Two pinions on one shaft line drive a slide along two racks. This is the one farther from the motor, driven from one end only. All distances are from the middle of its gearbox, along the axis.
- Rack: module 1, 20° pressure angle, 23 mm wide, pitch line 10 mm from the axis.
- Bearings: two 6003 (17 × 35 × 10), with their inner faces 26 mm out on each side.
- Bearing covers: bore 17.6 mm, outer faces 42 mm out. Nothing may project on the undriven side.
- Coupling: a clamp hub with 16 mm bore and a 5 mm keyway, 33 mm long. It starts 50 mm out on one axis of the machine and 58 mm on the other.
- Torque: up to 9.5 Nm, reversing, two shifts a day.
- Quantity: 300 a year.

A 10 mm pitch radius at module 1 means 20 teeth. They are too small to key onto a shaft, so pinion and shaft are one piece of 16MnCr5: turned, hobbed, case-hardened and ground. The hard skin takes the reversing tooth load of 9.5/0.010 = 950 N, and the core stays tough.

The teeth are 24 mm wide, so they cover the rack with half a millimetre over at each side. Beside them the shaft drops to 17.4 mm, just under the 17.5 mm root circle, and the hob runs out freely. Shoulders of 20 mm then locate the bearings.

The undriven end stops flush with its cover. The other carries a 16 mm journal out to 79 mm, which gives the two hub positions 29 and 21 mm of grip. Its keyway is 20 mm long and 3 mm deep. With 13 mm left under it, the torque causes about 22 MPa of shear.

The part in build123d (millimetres):

```python
"""End pinion."""

from dataclasses import dataclass
from math import acos, cos, pi, radians, sin, tan
from build123d import *

UP = (0, 0, 1)
RIGHT = (1, 0, 0)
FRONT = (0, -1, 0)
BOTH = (-1, 1)
PRESSURE_ANGLE = 20


@dataclass(frozen=True)
class Size:
    length: float
    bottom: float  # underside of the guide housing
    axis: float  # pinion axis, where the housing splits
    top: float
    module: float
    teeth: int
    shift: float
    backlash: float
    case: float  # depth of the pinion's hardened skin
    rail_w: float
    waist_w: float
    waist: tuple  # lower and upper edge of the rail's waist
    rail_screw: int
    rail_thread: float
    roof: float  # top of the roller units
    sleeve_d: float
    sleeve_fit: float  # over the bore: the eccentrics turn in it, the others are squeezed
    eccentric: float
    bearing: tuple  # bore, outside, width, inner ring's outside
    inset: float  # of the bearing from the housing's side
    shoulder_d: float
    neck_d: float
    journal_d: float
    journal_end: float
    key: tuple  # DIN 6885: width, height, length, depth in the shaft
    mount_x: float
    tie: tuple  # housing screws: x, y, length
    joint_dowel: tuple
    flange_screw: int
    flange_at: float
    flange_thread: float
    nipple: tuple
    frame: tuple  # bellows frame: width, top, corner
    bellows: tuple  # width, top, depth of a pleat

    @property
    def pitch(self):
        return pi * self.module

    @property
    def radius(self):
        return self.module * self.teeth / 2

    @property
    def pitch_line(self):
        return self.axis - self.radius - self.shift * self.module

    @property
    def rail_top(self):
        return self.pitch_line + self.module

    @property
    def tip_d(self):
        return 2 * (self.radius + (1 + self.shift) * self.module)

    @property
    def seat(self):
        """Where the bearing and its sleeve begin."""
        return BOX_W / 2 - self.inset - self.bearing[2]

    @property
    def flank(self):
        """Depth and height of a 45 degree raceway."""
        return (self.rail_w - self.waist_w) / 2


SMALL = Size(length=80, bottom=4, axis=37, top=77, module=1, teeth=20, shift=0, backlash=0.06, case=0.3,
             rail_w=23, waist_w=15, waist=(11, 16), rail_screw=6, rail_thread=13, roof=30,
             sleeve_d=40, sleeve_fit=-0.02, eccentric=0.3, bearing=(17, 35, 10, 22.8), inset=4, shoulder_d=20, neck_d=17.4,  # bearing 6003
             journal_d=16, journal_end=79, key=(5, 5, 20, 3), mount_x=26, tie=(28, 18, 50), joint_dowel=(31, 28),
             flange_screw=5, flange_at=18, flange_thread=10, nipple=(34, 27), frame=(74, 42, 10), bellows=(70, 41, 11))
BOX_W = 80
SLEEVE_PROUD = 2
SEAT_GRIP = 0.012  # bearing seats are m5


def outline(points, plane=Plane.XY):
    """A flat outline; a third number rounds that corner."""
    with BuildSketch() as sketch:
        Polygon(*[p[:2] for p in points], align=None)
        for p in points:
            if len(p) == 3:
                fillet(sketch.vertices().sort_by_distance((p[0], p[1], 0))[0], p[2])
    return plane * sketch.sketch


def turned(profile, mode=Mode.ADD, about=(0, 0)):
    """Revolves (radius, z) points about an upright axis."""
    revolve(outline(profile, Plane(origin=(*about, 0), x_dir=RIGHT, z_dir=FRONT)), Axis((*about, 0), UP), mode=mode)


def pinion_profile(s, journals):
    """(radius, z) of the turned blank; journals says at which ends (-1, 1) it is driven."""
    face, seat_r, journal_r, flush = s.rail_w / 2 + 0.5, (s.bearing[0] + SEAT_GRIP) / 2, s.journal_d / 2, BOX_W / 2 + SLEEVE_PROUD
    sides = []
    for i in BOTH:
        half = [(s.tip_d / 2, face), (s.neck_d / 2, face)]
        if s.shoulder_d > s.neck_d:
            half += [(s.neck_d / 2, s.seat - 3.3), (s.shoulder_d / 2, s.seat - 2)]
        half += [(s.shoulder_d / 2, s.seat), (seat_r, s.seat)]
        if i not in journals:
            half += [(seat_r, flush - 1), (seat_r - 1, flush)]
        else:
            half += [(seat_r, flush - 0.5), (journal_r, flush)]
            half += [(journal_r, s.journal_end - 1), (journal_r - 1, s.journal_end)]
        sides.append([(r, i * z) for r, z in half])
    return sides[0][::-1] + sides[1]


def key_middle(s):
    return s.journal_end - 2 - s.key[2] / 2


def tooth_gap(s):
    """One gap between involute teeth, half a pitch from +x."""
    alpha = radians(PRESSURE_ANGLE)
    base, root, tip = s.radius * cos(alpha), s.radius - (1.25 - s.shift) * s.module, s.tip_d / 2 + 0.3 * s.module
    tooth = (s.pitch / 2 + 2 * s.shift * s.module * tan(alpha) - s.backlash / 2) / (2 * s.radius) + tan(alpha) - alpha
    involute = lambda r: tan(acos(base / r)) - acos(base / r)
    polar = lambda r, a: (r * cos(a), r * sin(a))
    flank = [(r, tooth - involute(r)) for r in (base + (tip - base) * (k / 6) ** 1.5 for k in range(7))]
    step, fillet_angle = 2 * pi / s.teeth, 0.2 * s.module / root
    with BuildSketch() as gap:
        with BuildLine():
            for side in (lambda a: a, lambda a: step - a):
                Spline(*[polar(r, side(a)) for r, a in flank])
                TangentArc(polar(base, side(tooth)), polar(root, side(tooth + fillet_angle)), tangent=polar(-1, side(tooth)))
            ThreePointArc(polar(root, tooth + fillet_angle), polar(root, step / 2), polar(root, step - tooth - fillet_angle))
            Line(polar(tip, flank[-1][1]), polar(tip, step - flank[-1][1]))
        make_face()
    return gap.sketch


s = SMALL
journals = (1,)

profile = pinion_profile(s, journals)
width, _, length, depth = s.key
gap = tooth_gap(s)
with BuildPart() as shaft:
    turned([(0, profile[0][1]), *profile, (0, profile[-1][1])])
    extrude([gap.face().rotate(Axis.Z, 360 * k / s.teeth) for k in range(s.teeth)], amount=s.rail_w / 2 + 0.5, both=True, mode=Mode.SUBTRACT)
    with BuildSketch(Plane.YZ.offset(s.journal_d / 2 - depth)):
        with Locations(*[(0, i * key_middle(s)) for i in journals]):
            SlotOverall(length, width, rotation=90)  # DIN 6885 form A
    extrude(amount=depth, mode=Mode.SUBTRACT)

result = shaft.part
```
